At each corner of a window robot a free roller meets the window frame and runs along it.

Take the roller's axis and the glass as datum. It turns on a plastic sleeve, Ø7.2 at height 15, tapering to Ø7.07 at height 9. The arm above has its underside at 15. A ring Ø12 on the sleeve, top face at 9.0, keeps the roller on. Below the ring a sensing tip, Ø13.2, moves up and down on the same axis, as high as 6.8, and must never touch the roller.

The housing's ear reaches 6.5 mm out from the axis. The roller must stand at least 1.5 mm proud of it, within a free radius of 9.2. It has to catch frames 3 mm deep without touching the glass.

In a turn a frame can push it sideways with 33 N. No grease; grit and water. 240,000 a year.

Acetal runs dry on a plastic sleeve and shrugs off water, so the roller needs no bush. At 33 N the bore sees 33 / (7.2 x 5.5) = 0.83 MPa on average. But a 3 mm frame pushes 8.95 mm below the bore's middle, so the bore's lower end sees about 0.83 x (1 + 6 x 8.95 / 5.5) = 9 MPa. Acetal yields near 65 MPa and stands that in short pushes, though the bore's ends wear first.

A diameter of 17.4 mm stands 2.2 mm proud of the ear and keeps 0.5 mm to the free radius. The roller starts 1 mm above the glass, and its lower edge has a 0.9 mm radius, so a 3 mm frame meets the full wall.

The inside is cored from both ends round a 1.8 mm web. The lower room, 14.4 mm across, gives the sensing tip about 0.6 mm all round while the roller stands straight. The upper one leaves a hub whose bore is 5.5 mm long and narrows from Ø7.4 at the top to Ø7.28 at the web's underside. Between ring and arm there are 6 mm, so the roller has 0.5 mm of end play, which lets fine grit through.

A shallow frame pushes below the bore and tilts the roller toward the sensing tip, as far as the play on the tapered sleeve lets it. With a straight Ø7.4 bore that is (0.16 + 0.10) / 5.5 = 0.047, or 2.7°. On the glass the tip's widest edge stands at 3.3; there the wall of a Ø17 roller with a Ø14 room moves in by 0.16 + 0.047 x 5.9 = 0.44 mm and has only 0.38, so it presses on the tip. The arm covers one side of the roller only, so the end play hardly checks the tilt. So the bore tapers with the sleeve, which leaves 0.103 mm all round at both its ends, and the roller is Ø17.4 with a lower room of Ø14.4. It tilts by (0.103 + 0.103) / 5.5 = 0.037, and the wall moves in by 0.103 + 0.037 x 5.9 = 0.32 mm and has 0.58. Of the 0.26 mm left, the tip's own play takes up to 0.18, so the two stay apart.

The outer wall stays near 1.5 mm, close to the web's thickness, which keeps it round as it cools.

CAD program (CadQuery, mm):

```python
"""Roller."""

from math import radians, tan
import cadquery as cq

WALL = 2
THIN = 1.8
DECK_Z = 13
DECK_TOP = DECK_Z + WALL
ROLLER_D, ROLLER_Z, ROLLER_WEB, ROLLER_WALL = 17.4, 1, 9.2, 1.5
SLEEVE_D = 7.2


def post(d, z0, z1, angle=0.6):
    """A round boss or core pin of diameter d at z0, which narrows toward z1."""
    height = abs(z1 - z0)
    direction = cq.Vector(0, 0, 1 if z1 > z0 else -1)
    cone = cq.Solid.makeCone(
        d / 2, d / 2 - height * tan(radians(angle)), height, cq.Vector(0, 0, z0), direction
    )
    return cq.Workplane(obj=cone)


top, bore, room = DECK_TOP - 0.3, SLEEVE_D + 0.2, ROLLER_D - 2 * ROLLER_WALL
roller = (
    post(ROLLER_D, top, ROLLER_Z)
    .edges("<Z").fillet(0.9)
    .edges(">Z").chamfer(0.4)
    # Cored from both ends round a hub
    .cut(post(room, ROLLER_Z, ROLLER_WEB))
    .cut(post(room - 0.2, top, ROLLER_WEB + THIN, 2))
    .union(post(bore + 3.2, ROLLER_WEB + THIN, top, 2))
    # The bore tapers with the sleeve, so that the roller tilts less toward the sensing tip
    .cut(post(bore, top, ROLLER_WEB))
)

result = roller
```
